This bed holds two motorised stages of a micro mill in line. The datum is the middle of its underside, x along the machine.

Stage A is centred at x -83 and covers 60 mm in x and y -35 to 52. Stage B is centred at x 36, covers x 1 to 88 and 60 mm in y, and sits 10 mm higher. Each takes four M4 screws on a 50 mm square, which enter 7 mm, and two 3 mm dowels 50 mm apart, along x for A and along y for B. Their 38 mm motors, flanges included, start at y 52 and x 88 and hang 4 mm below the stages' feet.

Underneath is a 9.8 mm plate with M8 threads on 248 x 72 mm and 6 mm dowels at x ±120, standing 8 mm proud. The tool pushes 50 N between the stages. The room stays within 1 °C, and drift matters. Ten a year, parts up to 300 mm on our mill.

Drift comes first. The stages are 119 mm apart, which grows 1.4 µm per °C in steel against 2.7 in aluminium, so the bed is C45. At ten a year a casting pattern would not pay. It is milled from a sawn block, and the underside and decks are ground.

- The width of 95 mm ends the bed at y 47.5, 4.5 mm short of motor A.
- The step ends at x 85, 3 mm short of motor B, which then hangs 6 mm above the lower deck. It starts at x -42, 11 mm clear of stage A.
- The lower deck is 15 mm thick. With the M8 heads sunk 4 mm, a 20 mm screw passes 11 mm of bed and enters the plate by 9.
- Only one of the 6 mm dowels fits closely. The other has a 6.6 mm hole, so the bed can be squared with an indicator before it is tightened.

The part in CadQuery (millimetres):

```python
"""Bed."""

import cadquery as cq

UP = (0, 0, 1)
DOWN = (0, 0, -1)
PITCH = {1.6: 0.35, 2: 0.4, 2.5: 0.45, 3: 0.5, 4: 0.7, 5: 0.8, 6: 1, 8: 1.25}
TAP_DRILL = {2: 1.6, 2.5: 2.05, 3: 2.5, 4: 3.3, 8: 6.8}
CLEARANCE = {1.6: 1.8, 2: 2.4, 2.5: 2.9, 3: 3.4, 4: 4.5, 6: 6.6, 8: 9}
COUNTERBORE = {2.5: 5, 3: 6, 4: 8, 8: 15}
DOWEL_PRESS, DOWEL_SLIP = -0.02, 0.02
BED_L, BED_W, BED_T = 270, 95, 15
STEP_X, STEP_TOP = (-42, 85), 25
BED_SCREW_PITCH, BED_SCREW_SINK = (248, 72), 4
BED_DOWEL_D = 6
BED_DOWEL_PITCH = 240
X_STAGE_AT = (-83, 0)
Z_STAGE_X = 36
STAGE_CORNER = 1
MOUNT_PITCH = 50
DOWEL_D = 3
DOWEL_DEPTH = 5


def grid(dx, dy, z, centre=(0, 0)):
    """The corners of a rectangle; a side of 0 gives a pair."""
    return sorted({(centre[0] + i * dx / 2, centre[1] + j * dy / 2, z) for i in (-1, 1) for j in (-1, 1)})


def tapped(mouths, out, size, length):
    return mouths, out, [(TAP_DRILL[size], length + 2 * PITCH[size]), (size, length)]


def cleared(mouths, out, size, depth, sink):
    return mouths, out, [(CLEARANCE[size], depth), (COUNTERBORE[size], sink)]


def reamed(mouths, out, size, fit, length):
    return mouths, out, [(size - 0.2, length + 1), (size + fit, length)]


def dowelled(mouths, out, size, length):
    """One dowel locates the piece; the hole over the other leaves room to square it with an indicator."""
    return reamed(mouths[:1], out, size, DOWEL_SLIP, length), (mouths[1:], out, [(CLEARANCE[size], length)])


BED_HOLES = cleared(grid(*BED_SCREW_PITCH, BED_T), UP, 8, BED_T, BED_SCREW_SINK)
BED_DOWELS = dowelled(grid(BED_DOWEL_PITCH, 0, 0), DOWN, BED_DOWEL_D, 9)
BED_SEATS = ((BED_T, X_STAGE_AT), (STEP_TOP, (Z_STAGE_X, 0)))
BED_THREADS = tapped([p for seat in BED_SEATS for p in grid(MOUNT_PITCH, MOUNT_PITCH, *seat)], UP, 4, 8.5)
BED_STAGE_DOWELS = reamed(grid(MOUNT_PITCH, 0, *BED_SEATS[0]) + grid(0, MOUNT_PITCH, *BED_SEATS[1]), UP, DOWEL_D, DOWEL_PRESS, DOWEL_DEPTH)


def drill(part, *groups):
    """Cuts these holes into the part."""
    for mouths, out, cuts in groups:
        for mouth in mouths:
            for d, depth in cuts:
                part = part.cut(cq.Workplane(cq.Plane(origin=mouth, normal=out)).circle(d / 2).extrude(-depth))
    return part


bed = (
    cq.Workplane("XY")
    .rect(BED_L, BED_W)
    .extrude(BED_T)
    .edges("|Z")
    .chamfer(STAGE_CORNER)
)
step = (
    cq.Workplane("XY")
    .center(sum(STEP_X) / 2, 0)
    .rect(STEP_X[1] - STEP_X[0], BED_W)
    .extrude(STEP_TOP)
)
result = drill(bed.union(step), BED_HOLES, *BED_DOWELS, BED_THREADS, BED_STAGE_DOWELS)
```
